Link between a 15 kg robot's shoulder (J2) and elbow (J3). 400 a year; workshop splashes.

Datum, mm: J2 axis on the robot's centre plane; x forward, z toward J3, y along J2.

- J2 gearbox output: Ø160, face y −140. Three M10 groups, 120° apart: radius 72 at ±7.5° and ±22.5°; radius 54 at 0° and ±20°. Case: Ø190 from y −134.
- J3 output, z 580: Ø108, face y −138. Three M8 groups: radius 46 at ±9° and ±27°; radius 31 at ±14°. Case: Ø126 from y −132.
- Both outputs also have grease holes midway between the groups, on Ø131 at J2 and Ø89 at J3, and a hole for a 6 mm locating pin 42° clockwise from a group, seen from the arm's outer face, on Ø134 and Ø91.
- Peak torques: 1,950 and 850 N·m.
- Ø36 stop buffers, x/z with the arm upright and the forearm level: turret −172/−81 and −60/−122, y −108 to −130; elbow 89/42 from J3, y −99 to −119. Contact 2° beyond J2's 160° forward and 90° back, and J3's 85° down and 175° up; 36 and 11 kN.
- Harness runs inside, between 64 × 84 gland plates at x/z −30/265 and −24/410, y −139; M4 on 48 × 68. Its earth leads need an M6 screw inside, within reach of the lower window.

The link must be stiff, light and hollow. A356, sand-cast round one core, gives a closed box at this volume without costly dies. The windows behind the gland plates also hold the core.

At mid-length the box is about 150 × 60 mm with 8 mm walls. J2's full peak gives only 1,950,000 / 107,000 = 18 MPa there. A stop hits harder: 36,000 N × 190 mm = 6,840,000 N·mm about J2. Even if all of that reached mid-length, it would give 6,840,000 / 107,000 = 64 MPa, well under the 165 MPa or so at which A356 yields in the T6 temper. The outer face bows outward, and the inner one is scooped back to clear the turret's buffers.

Both gearboxes lie on the same side, so both hubs are cut in one clamping, which keeps the axes parallel. Pilots 4 mm deep centre the outputs. The screws clamp floors of 21 mm at J2 and 26 mm at J3, reached through open pockets in the outer face.

Four buttresses with 13 mm nose radii meet the buffers. Each slopes away behind its nose for 70 to 95 mm, so the blow runs into the arm's wall and does not bend a post.

The part in CadQuery (millimetres):

```python
"""Upper arm."""

import math
import cadquery as cq

X, Y, Z = cq.Vector(1, 0, 0), cq.Vector(0, 1, 0), cq.Vector(0, 0, 1)


class Holes:
    """A pattern of like holes: their mouths, the way these face, how far a port runs on below its thread, and a fine pitch."""
    def __init__(self, at, out, d, depth, kind="drilled", run=0, fine=0):
        self.at, self.out, self.d, self.depth = at, out, d, depth
        self.kind, self.run, self.fine = kind, run, fine

    @property
    def pitch(self):
        return self.fine or PITCH[self.d]


class Seat:
    """Machined bores on one axis, as (diameter, depth below the mouth), the widest first; entered: the inner steps that have a lead-in too."""
    def __init__(self, at, out, steps, lead=0.8, entered=()):
        self.at, self.out, self.steps, self.lead, self.entered = at, out, steps, lead, entered


class Mark:
    """A zero mark: a square notch in a face, from a place out over the rim. At an axis's zero, one gauge key lies in the notches of both its links."""
    def __init__(self, at, out, way, wide=4):
        self.at, self.out, self.way, self.wide = at, out, way, wide


class Cycloid:
    """A two-stage cycloidal reducer; rows: (radius, angles) of the screws in each of three posts."""
    def __init__(self, body, carrier, rows, post_screw):
        self.body, self.carrier, self.rows, self.post_screw = body, carrier, rows, post_screw


class Diamond:
    """A diamond pin: its shank's diameter and length."""
    def __init__(self, shank, long):
        self.shank, self.long = shank, long


def evenly(count, first=0):
    return tuple(first + 360 * k / count for k in range(count))


def circle(centre, d, angles):
    """Places on a circle about Y."""
    return [cq.Vector(centre) + (X * math.cos(math.radians(a)) + Z * math.sin(math.radians(a))) * (d / 2) for a in angles]


def grid(centre, wide, high):
    return [cq.Vector(centre) + X * (i * wide / 2) + Z * (j * high / 2) for i, j in ((1, 1), (-1, 1), (-1, -1), (1, -1)) if (wide or i > 0) and (high or j > 0)]


def posts(unit, centre, first):
    return [p for r, angles in unit.rows for p in circle(centre, 2 * r, [a + b for a in evenly(3, first) for b in angles])]


def ports(at, out, run):
    """Ports for taper plugs, M12 x 1.5."""
    return Holes(at, out, 12, 14, "tapped", run=run, fine=1.5)


def grease_ways(unit, centre, first):
    return circle(centre, round(GREASE_WAY * unit.carrier), evenly(3, first + 60))


def dowel_hole(centre, out, d, angle, dowel):
    """The tight hole for the dowel that clocks a reducer, on a circle about its axis."""
    return Holes(circle(centre, d, [angle]), out, dowel.shank - DOWEL_PRESS, dowel.long + 0.5, "reamed")


def post_dowel(unit, centre, out, angle):
    return dowel_hole(centre, out, round(POST_DOWEL * unit.carrier), angle, MAIN_DOWEL)


def box(u0, u1, v0, v1, r=0):
    return [(u0, v0, r), (u1, v0, r), (u1, v1, r), (u0, v1, r)]


ARM = 580                       # J2 to J3
DRAFT, STOCK = 1.2, 3           # sand casting: degrees, and machining stock
PITCH = {3: 0.5, 4: 0.7, 5: 0.8, 6: 1, 8: 1.25, 10: 1.5, 12: 1.75}
CLEAR = {3: 3.4, 4: 4.5, 5: 5.5, 6: 6.6, 8: 9, 10: 11, 12: 13}
HEAD = {3: 5.5, 4: 7, 5: 8.5, 6: 10, 8: 13, 10: 16, 12: 18}     # ISO 4762
MAIN_DOWEL = Diamond(4, 6)
DOWEL_PRESS = 0.01
PILOT = 4
MARK_L = 12
RV2 = Cycloid(190, 160, ((72, (-22.5, -7.5, 7.5, 22.5)), (54, (-20, 0, 20))), 10)
RV3 = Cycloid(126, 108, ((46, (-27, -9, 9, 27)), (31, (-14, 14))), 8)
GREASE_WAY = 0.82               # the reducers' grease holes lie beside the cranks, at this share of the output's diameter
POST_DOWEL, POST_ANGLE = 0.84, 42     # and their dowel holes at this share, so many degrees from a post
MARK1_W = 18
RING_R = 118
RING_Y = -98
OUT2_Y = -140
STOP2_Y = RING_Y - 10
HUB2_R, HUB3_R, BACK_R, FRONT_R = 105, 75, 2300, 905
BOW_Y, BOW_Z, BOW_R, ARM_T, ARM_EDGE, ARM_WALL = -207, 275, 2100, 60, 12, 8
ARM_PARTING = -160
HUB2_Y, HUB3_Y, OUT3_Y = -122, -116, -138
DISH2_Y, DISH3_Y, DISH2_R, DISH3_R = -161, -164, 84, 57
TEAR_AT, TEAR_R, TEAR_HOLE = (-44, 126), 19, (-74, 158)    # the pocket's tip opens into the hollow
POSTS2, POSTS3 = 30, 90         # first cluster of screws in each hub
ARM_PADS, PAD_PITCH = [(-80, -211, 158), (-10, -206, 459)], 24
GLANDS = [(-30, 265), (-24, 410)]
GLAND_Y = -139
GLAND_PLATE = (64, 84, 3)
GLAND_PITCH = (48, 68)
GLAND_FACE, PAD_FACE, DISH3_FACE = (72, 92), 52, 2 * DISH3_R - 3     # machined
GREASE2_BOSS = (11, 18)         # radius and height of the inlet's boss in the shoulder pocket
LUGS = [(-47, 184, 0, 95, STOP2_Y - 2), (71, 116, 148, 70, STOP2_Y - 2), (19, ARM - 96.5, 180, 85, -103), (-76, ARM - 62.5, 310, 70, -103)]
LUG_R = 13
EARTH2_AT, EARTH2_FACE = (-30, -182, 246), 16       # in the hollow, under the lower harness plate
OUT2_SEAT = Seat((0, HUB2_Y, 0), Y, [(RV2.body + 4, HUB2_Y - OUT2_Y - PILOT), (RV2.carrier, HUB2_Y - OUT2_Y)], 0.5, (1,))
OUT3_SEAT = Seat((0, HUB3_Y, ARM), Y, [(RV3.body + 3, HUB3_Y - OUT3_Y - PILOT), (RV3.carrier, HUB3_Y - OUT3_Y)], 0.5, (1,))
OUT2_DOWEL, OUT3_DOWEL = post_dowel(RV2, (0, OUT2_Y, 0), Y, POSTS2 - POST_ANGLE), post_dowel(RV3, (0, OUT3_Y, ARM), Y, POSTS3 - POST_ANGLE)
ARM_MARKS = [Mark((0, HUB2_Y, RING_R + 1), Y, Z), Mark((4 - HUB3_R, HUB3_Y, ARM), Y, -X)]
OUT2_HOLES = Holes(posts(RV2, (0, DISH2_Y, 0), POSTS2), -Y, CLEAR[10], 24)
OUT3_HOLES = Holes(posts(RV3, (0, DISH3_Y, ARM), POSTS3), -Y, CLEAR[8], 29)
GREASE2_TAP = ports(grease_ways(RV2, (0, DISH2_Y - GREASE2_BOSS[1], 0), POSTS2)[2:], -Y, 12 + GREASE2_BOSS[1])
OUTLET3_TAP = ports(grease_ways(RV3, (0, DISH3_Y, ARM), POSTS3)[1:2], -Y, 14)    # the J3 grease leaves here, after it has passed the whole reducer
EARTH2_TAP = Holes([cq.Vector(EARTH2_AT)], Y, 6, 12, "tapped")
PAD_TAPS = [Holes(grid(at, PAD_PITCH, 0), -Y, 6, 7, "tapped") for at in ARM_PADS]
GLAND_TAPS = Holes([p for x, z in GLANDS for p in grid((x, GLAND_Y, z), *GLAND_PITCH)], Y, 4, 7, "tapped")


def plane(y):
    """The drawing plane (x, z) across Y; it extrudes towards -Y."""
    return cq.Workplane("XZ", origin=(0, y, 0))


def outline(wp, corners):
    """Draws an outline from corners (u, v) or (u, v, radius)."""
    points, ends = [cq.Vector(c[0], c[1]) for c in corners], []
    for k, (p, corner) in enumerate(zip(points, corners)):
        r = corner[2] if len(corner) > 2 else 0
        if not r:
            ends.append((p,))
            continue
        a, b = (points[k - 1] - p).normalized(), (points[(k + 1) % len(points)] - p).normalized()
        half = a.getAngle(b) / 2
        ends.append((p + a * (r / math.tan(half)), p + (a + b).normalized() * (r * (1 / math.sin(half) - 1)), p + b * (r / math.tan(half))))
    wp = wp.moveTo(ends[0][0].x, ends[0][0].y)
    for k, end in enumerate(ends):
        if k:
            wp = wp.lineTo(end[0].x, end[0].y)
        if len(end) > 1:
            wp = wp.threePointArc(end[1], end[2])
    return wp.close()


def hull(wp, a, ra, b, rb):
    """Two circles and the tangents between them."""
    way = math.atan2(b[1] - a[1], b[0] - a[0])
    swing = math.acos((ra - rb) / math.dist(a, b))

    def rim(centre, r, angle):
        return (centre[0] + r * math.cos(angle), centre[1] + r * math.sin(angle))

    return (
        wp.moveTo(*rim(a, ra, way + swing))
        .threePointArc(rim(a, ra, way + math.pi), rim(a, ra, way - swing))
        .lineTo(*rim(b, rb, way - swing))
        .threePointArc(rim(b, rb, way), rim(b, rb, way + swing))
        .close()
    )


def turn(profile, out=Y, centre=(0, 0, 0)):
    """Revolves corners (radius, station along the axis)."""
    wp = cq.Workplane(cq.Plane(origin=centre, xDir=-Z, normal=(-Z).cross(out)))
    return outline(wp, profile).revolve(360, (0, 0, 0), (0, 1, 0))


def boss(tip, out, r, length, edge=2):
    """A cast boss, drafted, with a rounded rim."""
    return turn([(0, -length), (r + length * 0.04, -length), (r, 0, edge), (0, 0)], out, tip)


def drill_size(holes):
    return round(holes.d - holes.pitch, 1) if holes.kind == "tapped" else round(holes.d, 1) - 0.25 * (holes.kind == "reamed")


def drill_depth(holes):
    return holes.depth + (holes.run or (3 * holes.pitch if holes.kind == "tapped" else holes.kind == "reamed"))


def drill(*patterns):
    """The tools for patterns of holes. Threads stand at their major diameter, with the tap drill's run-on below."""
    tools = []
    for holes in patterns:
        r, core, deep = holes.d / 2, drill_size(holes) / 2, drill_depth(holes)
        end = [(r, -holes.depth)] + ([(core, -holes.depth), (core, -deep)] if core < r else [])
        profile = [(0, 2), (r, 2)] + end + [(0, -deep - 0.6 * core)]
        tools += [turn(profile, holes.out, p).val() for p in holes.at]
    return cq.Compound.makeCompound(tools)


def bore(seat):
    """The tool for a stepped seat, with a lead-in chamfer."""
    profile, top = [(0, STOCK + 1), (seat.steps[0][0] / 2 + seat.lead, STOCK + 1)], 0
    for k, (d, depth) in enumerate(seat.steps):
        lead = seat.lead * (k in (0, *seat.entered))
        profile += [(d / 2 + lead, -top)] * bool(lead) + [(d / 2, -top - lead)] * bool(top + lead) + [(d / 2, -depth)]
        top = depth
    return turn(profile + [(0, -top)], seat.out, seat.at)


def face_off(at, out, d, stock=STOCK + 3):
    """The tool that machines a round face."""
    return turn(box(0, d / 2, 0, stock), out, at)


def notch(mark):
    wp = cq.Workplane(cq.Plane(origin=cq.Vector(mark.at) - mark.out * mark.wide, xDir=mark.way, normal=mark.out))
    return hull(wp, (0, 0), mark.wide / 2, (MARK_L, 0), mark.wide / 2).extrude(mark.wide + 1)


def arm_plan(wp, inset=0):
    """The arm from the side: both hubs, a convex back and a hollow front."""
    def tangent(r, way):
        """Centre of an arc that touches both hubs."""
        a, b = r + way * HUB2_R, r + way * HUB3_R
        z = (a * a - b * b + ARM * ARM) / (2 * ARM)
        return cq.Vector(math.sqrt(a * a - z * z), z)

    def touch(hub, r, centre, way):
        return hub + (centre - hub).normalized() * (way * (r - inset))

    def between(p, q, centre):
        return centre + ((p + q) * 0.5 - centre).normalized() * (p - centre).Length

    low, high, back, front = cq.Vector(0, 0), cq.Vector(0, ARM), tangent(BACK_R, -1), tangent(FRONT_R, 1)
    a, b = touch(low, HUB2_R, back, -1), touch(high, HUB3_R, back, -1)
    c, d = touch(high, HUB3_R, front, 1), touch(low, HUB2_R, front, 1)
    return (
        wp.moveTo(a.x, a.y)
        .threePointArc(between(a, b, back), b)
        .threePointArc((0, ARM + HUB3_R - inset), c)
        .threePointArc(between(c, d, front), d)
        .threePointArc((0, inset - HUB2_R), a)
        .close()
    )


def bow(depth):
    """All that lies inside the arm's bowed outer face, so much deeper."""
    return cq.Workplane("YZ", origin=(-200, BOW_Y + BOW_R, BOW_Z)).circle(BOW_R - depth).extrude(400)


def buttress(x, z, angle, long, top):
    """A stop lug on the arm's inner face that slopes away behind its nose."""
    end = LUG_R + 1
    side = [(-end, ARM_PARTING), (long + end, ARM_PARTING), (long + end, ARM_PARTING + 8), (end, top, 10), (-end, top)]
    return (
        hull(plane(ARM_PARTING), (0, 0), LUG_R, (long, 0), LUG_R).extrude(ARM_PARTING - top, taper=2)
        .intersect(outline(cq.Workplane("XY", origin=(0, 0, -end)), side).extrude(2 * end))
        .union(hull(plane(ARM_PARTING), (0, 0), LUG_R, (long, 0), LUG_R).extrude(3, taper=30))
        .rotate((0, 0, 0), (0, 1, 0), -angle)
        .translate((x, 0, z))
    )


def arm_skin():
    scoop = bow(ARM_T)
    for z, r in ((0, HUB2_R), (ARM, HUB3_R)):
        scoop = scoop.cut(turn([(0, -170), (r + 5, -170), (r + 1, -100), (0, -100)], Y, (0, 0, z)))

    outer, inner = (arm_plan(plane(ARM_PARTING)).extrude(ARM_PARTING - end, taper=DRAFT) for end in (BOW_Y - 5, HUB3_Y + STOCK))
    tear = [hull(plane(y), (0, 0), DISH2_R + more, TEAR_AT, TEAR_R + more).val() for y, more in ((DISH2_Y - 2, 0), (BOW_Y - 2, 7))]
    skin = (
        outer.union(inner)
        .intersect(bow(0))
        .faces("%CYLINDER").edges().fillet(ARM_EDGE)
        .cut(scoop)
        .cut(plane(HUB2_Y + STOCK).rect(260, 260).extrude(HUB2_Y + STOCK + 90))
        .cut(cq.Solid.makeLoft(tear, True))
        .cut(turn([(0, DISH3_Y - 2), (DISH3_R, DISH3_Y - 2, 2), (DISH3_R + 12, BOW_Y), (0, BOW_Y)], Y, (0, 0, ARM)))
        .union(boss(GREASE2_TAP.at[0], -Y, *GREASE2_BOSS))
    )
    for x, y, z in ARM_PADS:
        skin = skin.union(hull(plane(y + 22), (x - PAD_PITCH / 2, z), 12, (x + PAD_PITCH / 2, z), 12).extrude(24, taper=4))
    for x, z in GLANDS:
        pad = box(x - GLAND_PLATE[0] / 2 - 2, x + GLAND_PLATE[0] / 2 + 2, z - GLAND_PLATE[1] / 2 - 2, z + GLAND_PLATE[1] / 2 + 2, 10)
        skin = skin.union(outline(plane(-152), pad).extrude(-152 - (GLAND_Y + 2), taper=4))
    for lug in LUGS:
        skin = skin.union(buttress(*lug))
    mark = box(-MARK1_W / 2, MARK1_W / 2, HUB2_R - 6, RING_R + 5, 3)
    return skin.union(outline(plane(-150), mark).extrude(-150 - (HUB2_Y - 0.5), taper=2))


def arm_room():
    room = (
        arm_plan(plane(BOW_Y), ARM_WALL).extrude(BOW_Y + 120)
        .intersect(outline(plane(BOW_Y - 1), box(-150, 150, 112, ARM - 82)).extrude(BOW_Y - 1 + 119))
        .intersect(bow(ARM_WALL))
        .cut(bow(ARM_T - ARM_WALL))
        .edges().fillet(6)
        .cut(hull(plane(BOW_Y - 1), (0, 0), DISH2_R + 2 * ARM_WALL, TEAR_AT, TEAR_R + 2 * ARM_WALL).extrude(BOW_Y - 1 + 119))
        .cut(boss(cq.Vector(EARTH2_AT) + Y * 2, Y, EARTH2_FACE / 2 - 1, 24, 1))
        .union(hull(plane(BOW_Y + 14), TEAR_AT, TEAR_R - 2, TEAR_HOLE, TEAR_R - 2).extrude(BOW_Y + 14 - (DISH2_Y - 4)))
    )
    for x, z in GLANDS:
        room = room.union(hull(plane(-165), (x, z - 7), 22, (x, z + 7), 22).extrude(-45))
    for z, r, y in ((0, RV2.body / 2 - 2, OUT2_Y + PILOT + 2), (ARM, RV3.body / 2 - 2, OUT3_Y + PILOT + 2)):
        room = room.union(turn([(0, y), (r - 1, y, 3), (r, -100), (0, -100)], Y, (0, 0, z)))
    return room


def cluster(wp, unit, more, angle):
    """The outline round one cluster of output screws, so much beyond their heads."""
    (outer, wide), (inner, narrow) = unit.rows
    screws = circle((0, 0, 0), 2 * outer, [angle + a for a in wide]) + circle((0, 0, 0), 2 * inner, [angle + narrow[-1], angle + narrow[0]])
    return wp.polyline([(p.x, p.z) for p in screws]).close().offset2D(HEAD[unit.post_screw] / 2 + more, "arc")


arm = (
    arm_skin()
    .cut(arm_room())
    .cut(face_off((0, HUB2_Y, 0), Y, 2 * HUB2_R + 12))
    .cut(face_off((0, HUB3_Y, ARM), Y, 2 * HUB3_R + 12))
)
for angle in evenly(3, POSTS2):
    arm = arm.cut(cluster(plane(DISH2_Y), RV2, 3, angle).extrude(4))
arm = arm.cut(face_off((0, DISH3_Y, ARM), -Y, DISH3_FACE, 4))
for at in ARM_PADS:
    arm = arm.cut(face_off(at, -Y, PAD_FACE))
for x, z in GLANDS:
    face = box(x - GLAND_FACE[0] / 2, x + GLAND_FACE[0] / 2, z - GLAND_FACE[1] / 2, z + GLAND_FACE[1] / 2, 11)
    arm = arm.cut(outline(plane(GLAND_Y), face).extrude(-4))
arm = (
    arm.cut(face_off(EARTH2_AT, Y, EARTH2_FACE))
    .cut(bore(OUT2_SEAT))
    .cut(bore(OUT3_SEAT))
    .cut(drill(OUT2_HOLES, OUT3_HOLES, OUT2_DOWEL, OUT3_DOWEL, GREASE2_TAP, OUTLET3_TAP, EARTH2_TAP, *PAD_TAPS, GLAND_TAPS))
)
for mark in ARM_MARKS:
    arm = arm.cut(notch(mark))

result = arm
```
